This is the column of an engine hoist, leaning back 14° from a level foot plate to a level bracket that holds the boom. Distances run up its axis from the foot. The bracket sits at 1,190 mm. Two ram lugs are welded to the front face from 203 to 315 mm, within a width of 62 mm. At 1,035 mm an M16 bolt clamps a flat brace to each side, through a 24 mm sleeve that is welded in. A push bar's plate is held behind by two M6 screws at 1,060 and 1,132 mm. The pump handle's holder is welded to the near side from 248 to 273 mm. The worst load comes just above the lugs: 5.9 kN·m of fore-and-aft bending with 50 kN of tension. It is used in garages; 4,000 are needed a year.

Bending governs, and flat faces are wanted for lugs, braces and push bar, so the post is a square tube: 70 x 70 x 6 mm in S355. It has 28.2 cm³ and 14.7 cm², so the worst section sees 208 + 34 = 242 MPa against a yield of 355.

Both ends are sawn at the same 14°, which makes them parallel and level once the post leans. Foot plate and bracket then weld on without packing.

The brace bolt's hole is opened to 24 mm for the sleeve and countersunk to 29 mm at both faces, so the weld can be ground flush under the braces. It lies far above the worst section. The 6 mm rear wall is thick enough to tap M6 directly, so the push bar needs no nuts inside the tube.

The part in OpenSCAD (millimetres):

```openscad
/* Post. */

$fn = 96;

SIDES = [-1, 1];  // below, above
TUBE = 70;  // square tube to EN 10210
CORNER = 1.5;  // its outer corner radius in walls
WALL = 6;
SLEEVE_D = 24;
SLEEVE_SINK = 29;
POST_LEAN = 14;
POST_L = 1190;
BRACE_TOP_AT = 1035;
PUSH_AT = 1096;
PUSH_SCREW = 36;
EPS = 0.01;  // overlap of cutters

module rounded_square(width, radius) {
    offset(r = radius)
        square(width - 2 * radius, center = true);
}

module square_tube(size, wall, start, end) {
    translate([0, 0, start])
        linear_extrude(height = end - start)
            difference() {
                rounded_square(size, CORNER * wall);
                rounded_square(size - 2 * wall, (CORNER - 1) * wall);
            }
}

// The room for a sleeve across a tube, along y, countersunk at both ends for its welds.
module sleeve_seat() {
    end = [
        [SLEEVE_D / 2, (TUBE + SLEEVE_D - SLEEVE_SINK) / 2],
        [SLEEVE_SINK / 2, TUBE / 2],
        [SLEEVE_SINK / 2, TUBE / 2 + EPS],
        [0, TUBE / 2 + EPS]
    ];
    rotate([90, 0, 0])
        rotate_extrude()
            polygon(concat(end, [for (i = [len(end) - 1 : -1 : 0]) [end[i][0], -end[i][1]]]));
}

// side view of the post, with both ends cut to its lean
module side_view() {
    rise = TUBE * tan(POST_LEAN);
    rotate([90, 0, 0])
        linear_extrude(height = 2 * TUBE, center = true)
            polygon([[-TUBE, -rise], [TUBE, rise], [TUBE, POST_L + rise], [-TUBE, POST_L - rise]]);
}

module push_holes() {
    for (s = SIDES)
        translate([TUBE / 2 - 2 * WALL, 0, PUSH_AT + s * PUSH_SCREW])
            rotate([0, 90, 0])
                cylinder(d = 6, h = 2 * WALL + EPS);  // tapped M6
}

difference() {
    intersection() {
        square_tube(TUBE, WALL, -TUBE, POST_L + TUBE);
        side_view();
    }
    translate([0, 0, BRACE_TOP_AT])
        sleeve_seat();
    push_holes();
}
```
